On the back of a spraying drone's tank, a cover must keep spray and dust off a drive board. It sits on a flat metal plate with M3 threads at (±22, ±40) mm from the cover's centre. The board is 78 x 58 mm, fixed at 68 x 48 mm, with plugs 15.5 mm tall facing the plate and 7 mm needed behind it. Three 4.5 mm leads, 10 mm apart, leave through each long side close to the plate, and can't bend tighter than 13.6 mm. The outside also has a second job: a spray cap with a 124 mm rim is parked on it, centred, under two M4 thumb screws with 16 mm heads, 67 mm from the centre on a line at -38 degrees. The drone stands in the sun; 500 covers a year.

The plate can be the sixth wall, so the box is open toward it and leaves the mould in one pull, with 1 degree of draft. ASA stands sun and weather. Walls are 2 mm.

The height of 52 mm adds up from the roof: 2 mm wall, 8 mm behind the board, 1.6 mm board, 15.5 mm plugs, and the rest for the leads to turn outward. The board hangs on four bosses under the roof.

Ears stand on the plate, while the wall ends 1.3 mm short of it. A 2 mm sponge gasket is thus always squeezed by the same amount, however hard the screws are driven. Notches of 30 x 10 mm in both long sides take rubber seals for the leads.

The thumb screws lie outside the box, so two 10 mm posts carry them in threaded inserts. Each is tied to the corner by a thin rib, which a second one crosses, and cored from below to avoid sink marks. The inserts' holes are 5.6 mm wide, as a common M4 insert needs; in a hole of 5 mm, it would bulge or split the post. That leaves 2.2 mm of post around them.

CAD program (FreeCAD, mm):

```python
"""Drive box. Its ears lie on z = 0, on the pump plate. It is as high as the board's mated plugs and their leads' bends; the spray cap's rim rests on the crossed ribs beside its two posts, which take the thumb screws."""

import math
import FreeCAD as App
import Part
from FreeCAD import Vector

CLEAR = {3: 3.4, 4: 4.5, 5: 5.5}  # clearance holes
PILOT = 2.3  # for tapping screws of 2.9
PARK_R = 67
PARK_ANGLE = -38
PARK_POST = 10
PARK_INSERT = (5.6, 8)  # the hole for a common M4 insert, and the insert's length
BOX = (86, 68, 52)
BOX_AT = (88, 266)
BOX_WALL = 2
BOX_SCREW = 40
DRIVE_HOLES = (68, 48)
BOX_NOTCH = (30, 10)
BOX_GAP = 1.3


def sin(a):
    return math.sin(math.radians(a))


def cos(a):
    return math.cos(math.radians(a))


def tan(a):
    return math.tan(math.radians(a))


def around(r, a):
    return r * cos(a), r * sin(a)


def corners(x, y):
    return [(x, y), (-x, y), (-x, -y), (x, -y)]


def outline(points, r, z):
    """A wire through the corners of a rectangle at height z, rounded by r."""
    points = [Vector(x, y, z) for x, y in points]
    arcs = [rounded_corner(points[k - 1], p, points[(k + 1) % len(points)], r) for k, p in enumerate(points)]
    edges = []
    for arc, following in zip(arcs, arcs[1:] + arcs[:1]):
        if len(arc) == 3:
            edges.append(Part.Arc(*arc).toShape())
        edges.append(Part.LineSegment(arc[-1], following[0]).toShape())
    return Part.Wire(edges)


def rounded_corner(before, corner, after, r):
    """Start, middle and end of the arc that rounds a square corner."""
    if not r:
        return [corner]
    a, b = (before - corner).normalize(), (after - corner).normalize()
    return [corner + a * r, corner + (a + b) * (r * (1 - sin(45))), corner + b * r]


def boss(x, y, z0, z1, d, draft=1.5):
    """A round boss that is d across at its free end z1, and grows toward z0."""
    return Part.makeCone(d / 2, d / 2 + abs(z1 - z0) * tan(draft), abs(z1 - z0), Vector(x, y, z1), Vector(0, 0, z0 - z1))


def rod(start, along, d, length):
    return Part.makeCylinder(d / 2, length, Vector(*start), along)


def rib(x, y, length, width, z0, z1, angle=0, draft=1, r=0):
    """A rib or wall of that size at its free end z1, which grows toward z0."""
    grow = abs(z1 - z0) * tan(draft)
    ends = [outline(corners(length / 2 + g, width / 2 + g), r and r + g, z) for z, g in ((z0, grow), (z1, 0))]
    solid = Part.makeLoft(ends, True, True)
    solid.Placement = App.Placement(Vector(x, y, 0), App.Rotation(UP, angle))
    return solid


UP, DOWN = Vector(0, 0, 1), Vector(0, 0, -1)
RADAR_EAR = 3
BOX_SCREWS = [(BOX_AT[0] + s * 22, BOX_AT[1] + t * BOX_SCREW) for s, t in corners(1, 1)]
BOX_BOARD_Z = BOX[2] - BOX_WALL - 8
BOX_GASKET = ((BOX[0] + 1.6, BOX[1] + 1.6, 5.8), (BOX[0] - 2 * BOX_WALL, BOX[1] - 2 * BOX_WALL, 3))
PARK_POSTS = [around(s * PARK_R, PARK_ANGLE) for s in (-1, 1)]


def box_cores():
    """The notches for the seals, the rebate for the gasket, and the hollows of the posts."""
    w, l, r = BOX_GASKET[0]
    return [*(rib(0, s * BOX[1] / 2, BOX_NOTCH[0], 8, -1, BOX_NOTCH[1], draft=5) for s in (-1, 1)), rib(0, 0, w + 0.4, l + 0.4, -1, BOX_GAP, r=r + 0.2),
            *(boss(x, y, -1, BOX[2] - PARK_INSERT[1] - 3, 6, 1.3) for x, y in PARK_POSTS)]


w, l, h = BOX
box = rib(0, 0, w, l, 0, h, r=5)
box = box.makeFillet(3, [e for e in box.Edges if e.CenterOfMass.z > h - 0.01])
ears = [rib(x - BOX_AT[0], y - BOX_AT[1] - math.copysign(2, y - BOX_AT[1]), 10, 14, 0, RADAR_EAR, r=4) for x, y in BOX_SCREWS]
posts = [boss(PARK_R, 0, 0, h, PARK_POST, 1).rotated(Vector(0, 0, 0), UP, PARK_ANGLE + turn) for turn in (0, 180)]
ribs = [rib(*around(s * (PARK_R - 10), PARK_ANGLE), 14, 1.6, 0, h, PARK_ANGLE + turn, 0.6) for s in (-1, 1) for turn in (0, 90)]
box = box.fuse(ears + posts + ribs).removeSplitter()
box = box.cut(rib(0, 0, w - 2 * BOX_WALL, l - 2 * BOX_WALL, -1, h - BOX_WALL, r=3)).removeSplitter()
box = box.fuse([boss(x, y, h - 1, BOX_BOARD_Z, 5.6) for x, y in corners(DRIVE_HOLES[0] / 2, DRIVE_HOLES[1] / 2)]).removeSplitter()
box = box.cut([boss(x, y, BOX_BOARD_Z - 1, BOX_BOARD_Z + 8.4, PILOT - 0.1, 0.6) for x, y in corners(DRIVE_HOLES[0] / 2, DRIVE_HOLES[1] / 2)])
box = box.cut([rod((x - BOX_AT[0], y - BOX_AT[1], 0), UP, CLEAR[3], RADAR_EAR) for x, y in BOX_SCREWS])
box = box.cut([rod((x, y, h), DOWN, PARK_INSERT[0], PARK_INSERT[1] + 1) for x, y in PARK_POSTS] + box_cores())

result = box.removeSplitter()
Part.show(result)
```
